Please design the sheet for a servo motor's stator core. Sheets stack to 90 mm and must become one solid stack before winding, with nothing proud of the outside diameter.

Outside, the stack is shrunk into an aluminium seat of 109.9 mm and needs 0.1 mm of interference or more. Inside, a rotor of 66.6 mm turns with an air gap of 0.7 mm. It has eight poles of about 1.43 mWb each, and the field alternates at up to 133 Hz.

The winding has 24 coil sides, evenly spaced, one to a slot. Each is 31 turns of 1.06 mm wire, laid by hand from the bore, inside a 0.25 mm liner and closed by a wedge. We need 540,000 sheets a year.

At 540,000 a year this is work for a progressive die. I use 0.5 mm M400-50A, 180 sheets to the stack.

The ring is 110 mm outside and 68 mm in the bore. Teeth are parallel, 4.8 mm wide. Three teeth carry one pole, so the average is 1.43 mWb / (3 × 4.8 × 90 mm²) = 1.1 T, and about 1.7 T at the crest. The slots end 47.5 mm from the axis. That leaves about 7.5 mm of back iron, where half a pole's flux makes 1.1 T.

Between parallel teeth the slot widens outward from about 4.6 to 7.7 mm. Copper fills a little under half of the lined space, which hand laying can reach. The mouth is 2.2 mm, enough for the wire, and the slanted tooth tips hold the wedge.

Four half-round grooves of 3 mm take weld beads below the outside diameter. They lie behind teeth, so they do not narrow the iron behind a slot.

The model, in CadQuery:

```python
"""Stator lamination."""

import math
import cadquery as cq

LAMINATION_T = 0.5
STATOR_D = 110
STATOR_BORE = 68
SLOTS, TOOTH_W, SLOT_OPENING, SLOT_CORNER_R = 24, 4.8, 2.2, 1.5
SLOT_NECK = 35
SLOT_SHOULDER = 35.8
SLOT_FLOOR = 47.5
WELD_NOTCH_D, WELD_NOTCHES = 3, 4


def lean(height, angle):
    return height * math.tan(math.radians(angle))


def slot_side(x):
    """Half the slot's width at x, between parallel teeth."""
    return lean(x, 180 / SLOTS) - TOOTH_W / 2 / math.cos(math.pi / SLOTS)


def both_sides(points):
    return [(x, -y) for x, y in points] + points[::-1]


SLOT = both_sides([(STATOR_BORE / 2 - 1, SLOT_OPENING / 2), (SLOT_NECK, SLOT_OPENING / 2), (SLOT_SHOULDER, slot_side(SLOT_SHOULDER)),
                   (SLOT_FLOOR, slot_side(SLOT_FLOOR))])
SLOT_ANGLES = [(k + 0.5) * 360 / SLOTS for k in range(SLOTS)]

slot = cq.Workplane("XY").polyline(SLOT).close().extrude(LAMINATION_T).edges("|Z and >X").fillet(SLOT_CORNER_R)

lamination = cq.Workplane("XY").circle(STATOR_D / 2).circle(STATOR_BORE / 2).extrude(LAMINATION_T)
for angle in SLOT_ANGLES:
    lamination = lamination.cut(slot.rotate((0, 0, 0), (0, 0, 1), angle))

# grooves for the stack's weld beads
notches = (
    cq.Workplane("XY")
    .polarArray(STATOR_D / 2, 45, 360, WELD_NOTCHES)
    .circle(WELD_NOTCH_D / 2)
    .extrude(LAMINATION_T)
)
lamination = lamination.cut(notches)

result = lamination
```
